Camera and lamp of a seafloor lander each sit in a steel yoke that is panned ±45° by hand and then locked, and this part is the fixed base the yoke turns on. The yoke's foot is 3 mm thick and turns on a flanged collar 5 mm high under an M6 screw, with a second M6 screw 26 mm from the pivot to lock it; below lies a 12 mm plastic deck with Ø9 mm holes on a 50 mm grid, one of them under the pivot. A passing vehicle may knock the lens, 135 mm above the part, with 500 N; it works in sea water for a year, and four are made annually.

A knock of 500 N, 150 mm above the deck, tips the base with 75 N m. A plastic deck can't hold threads against that, so the threads belong in this part: a 316 disc, Ø126 × 15 mm, laser-cut and tapped.

Two M8 screws come up through grid holes 50 mm either side of the pivot. If the knock comes across their line, the disc tips on its rim 63 mm away, and the screws share 75/0.063 = 1.2 kN, which wide washers spread under the deck.

The thickness comes from the screws. An M6 × 16 lock screw through the 3 mm yoke reaches 13 mm down, and an M8 × 25 through washer and deck reaches 11 mm up. Neither comes out of the far face, so the yoke can sweep over the M8 holes freely.

All four holes lie on one line, with the lock thread 26 mm from the pivot. The round shape looks the same to the yoke at every angle.

The model, in CadQuery:

```python
"""Pedestal."""

import cadquery as cq

GRID = 50
LOCK_R = 26
PEDESTAL_D = 126
PEDESTAL_T = 15

PEDESTAL_HOLES = ((0, 6), (LOCK_R, 6), (-GRID, 8), (GRID, 8))

disc = cq.Workplane("XY").circle(PEDESTAL_D / 2).extrude(PEDESTAL_T)
for x, m in PEDESTAL_HOLES:
    disc = disc.cut(cq.Workplane("XY").center(x, 0).circle(m / 2).extrude(PEDESTAL_T))

result = disc
```
